Behind the mast of our helicopter drone, a light carrier holds the parachute pack above the tail boom. Ten a year.

Zero is the mast axis, with lengths running aft and heights measured from the carrier's own axis. It is held at the front by two eyes with bores of 18.1, 85 to either side, from 103 to 113 aft. In each eye an M4 screw comes down from above at 108 and clamps by pressing on the inside of the carrier's floor.

The parachute housing reaches from 148 to 390 and holds both sides at 149 to 167 and at 321 to 339. A brace to the boom grips both sides from 356 to 386. Both have round guides of 18.3 and are slid on from the front before the carrier is fitted. The parachute and its lid leave straight aft, 11 or more above the axis. The boom's top is 51 below it.

Pack and housing load it with about 40 N at 3 g.

Round guides on both sides, threaded on from the front, call for two parallel tubes with free front ends. One tube bent into a U gives both. Its rear cross piece holds them 170 apart, and lies below the parachute's way out.

The tube is 18 x 1 in 6061. Even if the brace carried nothing, 20 N on each side at the middle of the housing makes 20 x 156 = 3.1 N m, or 15 MPa on 215 mm³. Wall thickness is therefore set by clean bending and clamping, not by load.

The cross piece is 448 aft and the bends have a radius of 40, so the straight sides last to 408, 18 beyond the housing. At that radius the outer wall stretches by 9 / 40 = 22.5 %. The tube is bent soft over a mandrel and then heat-treated to T6.

A hole of 4.2 in the upper wall only, at 108, lets each clamp screw in and leaves the lower wall whole for its tip.

The part in build123d (millimetres):

```python
"""Rail."""

from build123d import *

SIDES = (-1, 1)
AFT = (1, 0, 0)


def turn(points, mode=Mode.ADD):
    add(Solid.revolve(Face(Wire.make_polygon([(r, 0, z) for r, z in points])), 360, Axis.Z), mode=mode)


def hole(d, depth, lead=0):
    """Drills down from each current location."""
    turn([(0, 0), (d / 2 + lead, 0), *([(d / 2, -lead)] if lead else []), (d / 2, -depth), (0, -depth)], Mode.SUBTRACT)


OUTRIGGER_X = 103
OUTRIGGER_T = 10
BRACE_FRONT = (OUTRIGGER_X + OUTRIGGER_T / 2, 295)
RAIL_D = 18
RAIL_WALL = 1
RAIL_Y = 85
RAIL_END = 448
RAIL_R = 40
RAIL_START, RAIL_SCREW_X, RAIL_HOLE = OUTRIGGER_X - 4, BRACE_FRONT[0], 4.2

with BuildPart() as rail:
    with BuildLine() as path:
        FilletPolyline((RAIL_START, -RAIL_Y), (RAIL_END, -RAIL_Y), (RAIL_END, RAIL_Y), (RAIL_START, RAIL_Y), radius=RAIL_R)
    with BuildSketch(Plane((RAIL_START, -RAIL_Y, 0), z_dir=AFT)):
        Circle(RAIL_D / 2)
        Circle(RAIL_D / 2 - RAIL_WALL, mode=Mode.SUBTRACT)
    sweep(path=path.wire())
    with Locations(*[(RAIL_SCREW_X, side * RAIL_Y, RAIL_D / 2) for side in SIDES]):
        hole(RAIL_HOLE, RAIL_D / 2)

result = rail.part
```
